- Needed: 2,500 a year, one for each vacuum valve.
- Job: connects the side of the valve's tubular body to a pump line.
- Datum: the port's face. The port's axis meets the body's axis at a right angle, 40 mm behind that face.
- Port: ISO 2861 KF16 (Ø30, rim 3 mm, 15° back, recess Ø17.2 × 2.5), 16 mm clear bore. The clamp needs the neck free to 12 mm behind the face.
- Body: a tube, Ø50.8 outside and Ø47.8 inside. Its opening is a 60° cone with the apex on the tube's axis. The weld has no filler and full penetration.
- Load: the valve may hang from this port, which bends the neck with 1 N m. Vacuum inside.
- Nothing may stand into the tube, where a bellows moves.

A neck welded straight onto the tube would put the seam in the corner, where bending is worst and two thicknesses meet. I give the neck a saddle of its own, which continues the tube's wall, Ø50.8 outside and Ø47.8 inside. Its edge is the 60° cone, so it centres itself in the opening and the weld joins equal 1.5 mm walls.

The neck is Ø19.05, so its wall is about 1.5 mm. Its section modulus is 341 mm³, and 1 N m gives 3 MPa. A 2.5 mm blend leads from neck to saddle and ends before the seam, which on the outside lies at least 12.7 mm from the port's axis.

It is turned from 304 bar, then the saddle is milled. The blend has the radius of a ball mill, which cuts it along with the saddle's outside. The inside follows the tube's bore, so nothing stands in the bellows' way.

The part in build123d (millimetres):

```python
"""Side port. Side KF16 port; its neck blends into a saddle that lies flush in the shell's wall."""

from math import radians, tan
from build123d import *

BREAK = 0.3
KF_D, KF_RIM, KF_ANGLE, KF_RECESS_D, KF_RECESS = 30, 3, 15, 17.2, 2.5
NECK_D, NECK_ROOT, PORT_BORE, CENTRE = 19.05, 1, 16, 40
KF_BACK = KF_RIM + (KF_D - NECK_D) / 2 * tan(radians(KF_ANGLE))
BLEND = 2.5
SADDLE_ANGLE = 60  # the side port sits in a cone whose apex lies on the shell's axis
SADDLE_SLOPE = tan(radians(SADDLE_ANGLE / 2))
SHELL_D = 50.8
WALL = 1.5
SHELL_BORE = SHELL_D - 2 * WALL
STANDING = (Align.CENTER, Align.CENTER, Align.MIN)


def half_section(*corners):
    """Sketch to revolve about Z, from (diameter, height) corners."""
    with BuildSketch(Plane.XZ, mode=Mode.PRIVATE) as sketch:
        with BuildLine():
            Polyline([(d / 2, z) for d, z in corners], close=True)
        make_face()
    return sketch.sketch


def rims(piece, *corners):
    """The round edges at these (diameter, height) corners."""
    return [e for e in piece.edges().filter_by(GeomType.CIRCLE) for d, z in corners
            if abs(e.radius - d / 2) + (e.arc_center - Vector(0, 0, z)).length < 0.001]


KF16 = [(PORT_BORE, KF_RECESS), (KF_RECESS_D, KF_RECESS), (KF_RECESS_D, 0), (KF_D, 0), (KF_D, KF_RIM), (NECK_D, KF_BACK)]

with BuildPart() as port:
    with BuildSketch(Plane.YZ), Locations((0, CENTRE)):
        Circle(SHELL_D / 2)
    extrude(amount=KF_D, both=True)
    revolve(half_section((0, KF_RECESS), *KF16[1:], (NECK_D, CENTRE), (0, CENTRE)))
    fillet(port.edges().filter_by(GeomType.BSPLINE), BLEND)
    fillet(rims(port, (NECK_D, KF_BACK)), NECK_ROOT)
    chamfer(rims(port, (KF_D, 0)), BREAK)
    with Locations((0, 0, CENTRE)):
        Cylinder(SHELL_BORE / 2, 2 * KF_D, rotation=(0, 90, 0), mode=Mode.SUBTRACT)
    Cone(CENTRE * SADDLE_SLOPE, 0, CENTRE, align=STANDING, mode=Mode.INTERSECT)
    Hole(PORT_BORE / 2)

result = port.part
```
